We need the heat sink for a UPS's static bypass switch, which carries the whole load when the inverter can't. 800 a year.

Origin: the front edge of the mounting face, on the centreline; air flows from front to rear. The thyristor module has a base of 34 × 94 mm, long side along the air, with M6 clearance holes at 15 and 95. It gives off about 130 W. A screw-in M4 thermistor, 6 mm of thread, goes beside it at 38 to the left and 98 back.

Two upright plates, 110 mm apart, carry the sink by its ends with M5 screws at ±12, 8 mm below the face. Their air windows are 90 mm wide and extend from 16 to 93 mm below the face. The deck lies 105 mm below the face; chokes limit the width to 190.

Incoming air may be at 50 °C. Keep the face below 90 °C.

The limit is 90 − 50 = 40 K at 130 W, or 0.31 K/W, in a length of only 110 mm. That calls for many thin, deep fins, so I have them skived from a solid 6063 block. Skiving sets them closer than an ordinary extrusion allows.

There are 17 fins, 1.6 mm thick and 87 mm deep, with 4.5 mm gaps. Their area is 17 × 2 × 0.087 × 0.110 = 0.33 m². The fins are cooler towards their tips, which makes them about 82% effective. At a cautious 15 W/m²K that gives 0.25 K/W and a rise of about 33 K, to be tested.

The base is 16 mm thick. It spreads heat from the narrow module and leaves room for M6 threads 11 mm deep and the M4 thread. The M5 end holes lie in the middle of its thickness.

At 100 mm the sink is wider than the windows, so the air can't slip past its sides. Its height of 103 mm leaves 2 mm above the deck.

The model, in CadQuery:

```python
"""Bypass sink."""

import cadquery as cq

BYPASS_SINK_L = 110
BYPASS_PROBE = (-38, 98)
SINK_W = 100
SINK_H = 103
SINK_BASE = 16
FINS = 17
FIN_T = 1.6
SINK_SCREW_X = 12
MODULE_HOLES = 80


def both(size):
    return (-size, size)


def around(middle, length):
    return (middle - length / 2, middle + length / 2)


BYPASS_TAPS = [(6, 11, [(0, y) for y in around(BYPASS_SINK_L / 2, MODULE_HOLES)]), (4, 8, [BYPASS_PROBE])]  # diameter, depth, places: M6 for the module, M4 for the thermistor
END_TAP = (5, 10)

long = BYPASS_SINK_L
holes = BYPASS_TAPS

sink = (
    cq.Workplane("XY", origin=(0, long / 2, 0))
    .rect(SINK_W, long)
    .extrude(-SINK_BASE)
    .rarray((SINK_W - FIN_T) / (FINS - 1), 1, FINS, 1)
    .rect(FIN_T, long)
    .extrude(-SINK_H)
)

sink = (
    sink.copyWorkplane(cq.Workplane("XZ"))
    .pushPoints([(x, -SINK_BASE / 2) for x in both(SINK_SCREW_X)])
    .hole(*END_TAP)
)
sink = (
    sink.copyWorkplane(cq.Workplane("ZX", origin=(0, long, 0)))
    .pushPoints([(-SINK_BASE / 2, x) for x in both(SINK_SCREW_X)])
    .hole(*END_TAP)
)

for d, deep, spots in holes:
    sink = sink.copyWorkplane(cq.Workplane("XY")).pushPoints(spots).hole(d, deep)

result = sink
```
